Design the pinion that takes the drive from a small servo motor at up to 32,000 rpm and 13.2 mN·m. The motor's shaft is 1.5 mm across, with a knurl whose ridges stand 0.05 mm proud, and ends 4.4 mm above its face. The pinion turns a steel wheel of 51 teeth, module 0.3, profile shift −0.45, 20° pressure angle, teeth thinned by 0.06 mm for backlash, whose axis is 9.0 mm away and whose 1.0 mm face lies from 3.15 to 4.15 mm above the motor. It works greased in a pocket 4 mm wide and 4.7 mm high. We make 20,000 servos a year, with one in each.

A 9.0 mm centre distance with 51 teeth at module 0.3 leaves 9 teeth for the pinion. Cut plainly, so few teeth would be undercut, and the root would be 1.95 mm, only 0.22 mm of metal over the shaft. A shift of +0.45, matching the wheel's −0.45, raises the root to 2.22 mm and the wall to 0.36 mm. The tips then reach 3.57 mm, inside the pocket.

The tooth load is 13.2 / 1.35 = 10 N, small enough for free-cutting brass. It is drilled and parted from rod, hobbed, and pressed on the knurl. It is 2.2 mm long, more than twice the wheel's face, to give the press fit its grip.

The model, in CadQuery:

```python
"""Motor pinion, from its lower end, which sits 2.2 mm above the motor's face."""

import math
import cadquery as cq


class Gear:
    def __init__(self, module, teeth, shift, backlash=0, topped=None):
        self.module, self.teeth, self.shift = module, teeth, shift
        self.backlash, self.topped = backlash, topped


PRESSURE_ANGLE = 20
SHIFT = 0.45
MOTOR_PINION = Gear(0.3, 9, SHIFT)


def tip_d(gear):
    return gear.topped or gear.module * (gear.teeth + 2 + 2 * gear.shift)


def root_d(gear):
    return gear.module * (gear.teeth - 2.5 + 2 * gear.shift)


MOTOR_SHAFT = 1.5
MOTOR_PINION_L, MOTOR_PINION_BORE = 2.2, MOTOR_SHAFT


def toothed(gear, length):
    """Involute teeth with one tooth on +x."""
    angle, pitch_r = math.radians(PRESSURE_ANGLE), gear.module * gear.teeth / 2
    base_r, root_r, tip_r = pitch_r * math.cos(angle), root_d(gear) / 2, tip_d(gear) / 2
    thickness = gear.module * (math.pi / 2 + 2 * gear.shift * math.tan(angle)) - gear.backlash

    def flank(r, side):
        roll = math.acos(min(base_r / r, 1))
        half = thickness / 2 / pitch_r + math.tan(angle) - angle - math.tan(roll) + roll
        return (r * math.cos(half), side * r * math.sin(half))

    start = max(base_r, root_r)
    radii = [start + (tip_r - start) * f for f in (0, 0.15, 0.4, 0.7, 1)]
    tooth = (
        cq.Workplane("XY")
        .moveTo(*flank(0.9 * root_r, 1))
        .lineTo(*flank(start, 1))
        .spline([flank(r, 1) for r in radii[1:]], includeCurrent=True)
        .threePointArc((tip_r, 0), flank(tip_r, -1))
        .spline([flank(r, -1) for r in radii[-2::-1]], includeCurrent=True)
        .lineTo(*flank(0.9 * root_r, -1))
        .close()
        .extrude(length)
    )
    teeth = cq.Workplane("XY").circle(root_r).extrude(length)
    for i in range(gear.teeth):
        teeth = teeth.union(tooth.rotate((0, 0, 0), (0, 0, 1), i * 360 / gear.teeth))
    return teeth


pinion = (
    toothed(MOTOR_PINION, MOTOR_PINION_L)
    .faces(">Z")
    .workplane(origin=(0, 0, 0))
    .hole(MOTOR_PINION_BORE)
)

result = pinion
```
